This part carries equipment up to 380 x 270 x 60 mm behind the two front posts of a 19-inch rack, with no rear support: 25 kg spread evenly, plus a 250 N side push. Measured from the rack's centreline and the lower edge of a 482.6 x 88.1 mm front, M6 screws with 12.5 mm washers clamp it to the posts' front faces at 232.55 mm either side, 5.95 and 82.15 mm up, and a post hole for an M6 bonding screw lies 37.7 mm up; the posts are 450 mm apart, and neighbouring panels, 0.8 mm above and below, must stay untouched. It works indoors, must earth to the posts, pass air and 25 mm straps from below, reach at most 400 mm back and weigh under 2.7 kg, and 10,000 a year are needed without large press tools.

The load hangs about 190 mm behind the posts, so the part needs deep sides. I fold it from one punched blank of 1.5 mm S355MC, a cold-forming grade that takes the 1.5 mm inside radius, powder coated; 2 mm sheet would weigh 3.1 kg.

Walls 446 mm apart over their outsides rise to the full 88.1 mm and taper at the rear, where the moment fades. Lips 15 mm deep with 8 mm returns stiffen the deck's free edges and stop 1.5 mm above the lower edge, leaving room to sag.

The ears reach below the deck, so a 12 mm heel of wall runs down beside each. The deck's front corners run out to the heels at 16 degrees, which shortens the flat wall that a side push can bend.

The lower slots are 6.6 mm wide, as their screws take the pull, and the upper ones 7.5 mm. A 6.6 mm hole on bare steel takes the bonding screw. Thirty 40 x 6 mm slots pass air and straps.

The model, in FreeCAD:

```python
"""Shelf."""

import FreeCAD as App
import Part
from FreeCAD import Vector
from math import cos, pi, radians, sin, tan

T = 1.5                                 # thickness
BEND_R = 1.5                            # inside radius of every fold
BEND_OUT = BEND_R + T
K = 0.38                                # place of the neutral fibre
ALLOWANCE = pi / 2 * (BEND_R + K * T)   # length of a fold in the flat
UNIT = 44.45
PANEL_W = 482.6
PANEL_H = 2 * UNIT - 0.8
FIX_X, FIX_Z = 465.1, 76.2              # between the fixing slots
FIX_L, FIX_W = 10, 7.5
LOW_L, LOW_W = 9, 6.6
EAR_R = 2
EARTH_D, EARTH_Z = 6.6, 37.7            # earthing hole for the rack's M6 bonding screw, over a hole of the post
BODY_W = 446
DEPTH = 350                             # from the rear lip to the face of the ears
TAPER_L = 88
TAIL_Z = 41                             # top of the wall at the rear
HEEL_L, HEEL_R = 12, 3                  # strip of wall that carries the ear's lower end, and its round root
DECK_D = 315
LIP_H, LIP_Z = 15, 1.5                  # the lips end above the ears' lower edge, which is their room to sag
DECK_Z = LIP_Z + LIP_H                  # top face
LIP_W, FRONT_W = 436, 426               # widths of the rear and the front lip
LIP_RETURN = 8                          # flange turned in under each lip
HANG_D, HANG_X = 3, 412                 # holes in the rear lip
RELIEF, RELIEF_R = 4.5, HANG_D / 2      # corner notches, from each end of the deck, and their round roots
VENT_L, VENT_W, VENT_ANGLE = 40, 6, 45
VENT_PITCH, VENT_COUNT = (61, 51), (6, 5)
RUN_ANGLE = radians(16)                 # run-out, where the deck's front corner tapers into the wall: angle of its edge to the fold, in the flat
RUN_END = DEPTH - HEEL_L - HEEL_R * (1 + sin(RUN_ANGLE))    # where that edge leaves the fold for the heel's root
RUN_L = ALLOWANCE / tan(RUN_ANGLE)      # the stretch in which it crosses the fold
ROOT_Y = DECK_D - RELIEF                # where it starts, in the front relief
ROOT_X = BODY_W / 2 - BEND_OUT - (RUN_END - RUN_L - ROOT_Y) * tan(RUN_ANGLE)

wall_x = BODY_W / 2 - T             # inner face of the wall
fold_x = wall_x - BEND_R            # where the deck starts to turn up
fold_z = DECK_Z + BEND_R            # where the wall becomes flat
ear_y = DEPTH - BEND_OUT            # where the wall starts to turn out
ear_x = wall_x + BEND_OUT           # where the ear becomes flat
heel_y = DEPTH - HEEL_L
run_y = RUN_END - RUN_L             # where the run-out's edge enters the fold
root_l = RELIEF_R * tan((pi / 2 - RUN_ANGLE) / 2)   # from the run-out's corner to the ends of its rounding


def arc(start, end, centre):
    """Shorter arc from start to end about centre."""
    out = (start - centre) + (end - centre)
    middle = centre + out.normalize() * (start - centre).Length
    return Part.Arc(start, middle, end).toShape()


def fold_section(start, end, centre):
    """Section of a fold, from the ends of its outer arc."""
    inner_start = centre + (start - centre) * (BEND_R / BEND_OUT)
    inner_end = centre + (end - centre) * (BEND_R / BEND_OUT)
    return Part.Face(Part.Wire([
        arc(start, end, centre),
        Part.LineSegment(end, inner_end).toShape(),
        arc(inner_end, inner_start, centre),
        Part.LineSegment(inner_start, start).toShape(),
    ]))


def slot(length, width):
    """Slot along X, centred on the origin, from z = 0 to T."""
    x, r = (length - width) / 2, width / 2
    outline = Part.Wire([
        Part.LineSegment(Vector(-x, -r, 0), Vector(x, -r, 0)).toShape(),
        Part.Arc(Vector(x, -r, 0), Vector(x + r, 0, 0), Vector(x, r, 0)).toShape(),
        Part.LineSegment(Vector(x, r, 0), Vector(-x, r, 0)).toShape(),
        Part.Arc(Vector(-x, r, 0), Vector(-x - r, 0, 0), Vector(-x, -r, 0)).toShape(),
    ])
    return Part.Face(outline).extrude(Vector(0, 0, T))


# Deck between its folds, with a relief beside each lip
rear_a = Vector(LIP_W / 2, BEND_OUT, 0)
rear_b = Vector(LIP_W / 2 + RELIEF_R, RELIEF, 0)
root_a = Vector(ROOT_X + root_l * sin(RUN_ANGLE), ROOT_Y + root_l * cos(RUN_ANGLE), 0)
root_b = Vector(ROOT_X - root_l, ROOT_Y, 0)
front_a = Vector(FRONT_W / 2 + RELIEF_R, ROOT_Y, 0)
front_b = Vector(FRONT_W / 2, DECK_D - BEND_OUT, 0)
outline = Part.Wire([
    Part.LineSegment(Vector(0, BEND_OUT, 0), rear_a).toShape(),
    arc(rear_a, rear_b, Vector(LIP_W / 2 + RELIEF_R, BEND_OUT, 0)),
    Part.makePolygon([rear_b, Vector(fold_x, RELIEF, 0), Vector(fold_x, run_y, 0), root_a]),
    arc(root_a, root_b, root_b + Vector(0, RELIEF_R, 0)),
    Part.LineSegment(root_b, front_a).toShape(),
    arc(front_a, front_b, Vector(FRONT_W / 2 + RELIEF_R, DECK_D - BEND_OUT, 0)),
    Part.makePolygon([front_b, Vector(0, DECK_D - BEND_OUT, 0), Vector(0, BEND_OUT, 0)]),
])
deck = Part.Face(outline).extrude(Vector(0, 0, T)).translated(Vector(0, 0, DECK_Z - T))

# Rear and front lip, each with its return
lips = []
for y, width in (0, LIP_W), (DECK_D, FRONT_W):
    end = Part.makeBox(width / 2, 2 * LIP_RETURN, DECK_Z, Vector(0, y - LIP_RETURN, 0))
    outer = Part.makeBox(width / 2, DECK_D, LIP_H, Vector(0, 0, LIP_Z))
    outer = outer.makeFillet(BEND_OUT, [e for e in outer.Edges if e.BoundBox.XLength > 1])
    inner = Part.makeBox(width / 2, DECK_D - 2 * T, LIP_H - 2 * T, Vector(0, T, LIP_Z + T))
    inner = inner.makeFillet(BEND_R, [e for e in inner.Edges if e.BoundBox.XLength > 1])
    lips.append(outer.cut(inner).common(end))

# Fold from deck to wall; the run-out's edge winds across its front end
steps = 24
winding = Part.BSplineCurve()
winding.interpolate([
    Vector(
        fold_x + 2 * BEND_OUT * sin(pi / 2 * i / steps),
        run_y + RUN_L * i / steps,
        fold_z - 2 * BEND_OUT * cos(pi / 2 * i / steps),
    )
    for i in range(steps + 1)
])
axis = Part.LineSegment(Vector(fold_x, run_y, fold_z), Vector(fold_x, run_y + RUN_L, fold_z))
scrap = Part.makeRuledSurface(axis.toShape(), winding.toShape())
scrap = scrap.extrude(Vector(-2 * BEND_OUT, 0, -2 * BEND_OUT))
deck_fold = fold_section(
    Vector(fold_x, RELIEF, fold_z - BEND_OUT),
    Vector(fold_x + BEND_OUT, RELIEF, fold_z),
    Vector(fold_x, RELIEF, fold_z),
).extrude(Vector(0, RUN_END - RELIEF, 0)).cut(scrap)

# Wall, tapered at the rear, with its heel at the front
heel_a = Vector(wall_x, RUN_END, fold_z)
heel_b = Vector(wall_x, heel_y, fold_z - HEEL_R * cos(RUN_ANGLE))
outline = Part.Wire([
    arc(heel_a, heel_b, heel_b - Vector(0, HEEL_R, 0)),
    Part.makePolygon([
        heel_b,
        Vector(wall_x, heel_y, 0),
        Vector(wall_x, ear_y, 0),
        Vector(wall_x, ear_y, PANEL_H),
        Vector(wall_x, TAPER_L, PANEL_H),
        Vector(wall_x, 0, TAIL_Z),
        Vector(wall_x, 0, fold_z),
        heel_a,
    ]),
])
wall = Part.Face(outline).extrude(Vector(T, 0, 0))

# Fold from wall to ear
ear_fold = fold_section(
    Vector(ear_x - BEND_OUT, ear_y, 0),
    Vector(ear_x, ear_y + BEND_OUT, 0),
    Vector(ear_x, ear_y, 0),
).extrude(Vector(0, 0, PANEL_H))

# Ear with its two fixing slots and earthing hole
ear = Part.makeBox(PANEL_W / 2 - ear_x, T, PANEL_H, Vector(ear_x, DEPTH - T, 0))
corners = [
    e for e in ear.Edges
    if e.BoundBox.YLength > 1 and e.BoundBox.XMin > PANEL_W / 2 - 1
]
ear = ear.makeFillet(EAR_R, corners)
for length, width, z in (
    (FIX_L, FIX_W, (PANEL_H + FIX_Z) / 2),
    (LOW_L, LOW_W, (PANEL_H - FIX_Z) / 2),
):
    fixing = slot(length, width).rotated(Vector(0, 0, 0), Vector(1, 0, 0), 90)
    ear = ear.cut(fixing.translated(Vector(FIX_X / 2, DEPTH, z)))
ear = ear.cut(
    Part.makeCylinder(EARTH_D / 2, T, Vector(FIX_X / 2, DEPTH, EARTH_Z), Vector(0, -1, 0))
)
shelf = deck.multiFuse(lips + [deck_fold, wall, ear_fold, ear])

# Hanging hole
hang = Part.makeCylinder(
    HANG_D / 2, T, Vector(HANG_X / 2, 0, LIP_Z + LIP_H / 2), Vector(0, 1, 0)
)
shelf = shelf.cut(hang).removeSplitter()
shelf = shelf.fuse(shelf.mirror(Vector(0, 0, 0), Vector(1, 0, 0))).removeSplitter()

# Vent and strap slots, centred on the deck
vent = slot(VENT_L, VENT_W).rotated(Vector(0, 0, 0), Vector(0, 0, 1), VENT_ANGLE)
vents = [
    vent.translated(Vector(
        (i - (VENT_COUNT[0] - 1) / 2) * VENT_PITCH[0],
        DECK_D / 2 + (j - (VENT_COUNT[1] - 1) / 2) * VENT_PITCH[1],
        DECK_Z - T,
    ))
    for i in range(VENT_COUNT[0])
    for j in range(VENT_COUNT[1])
]
result = shelf.cut(vents)
Part.show(result)
```
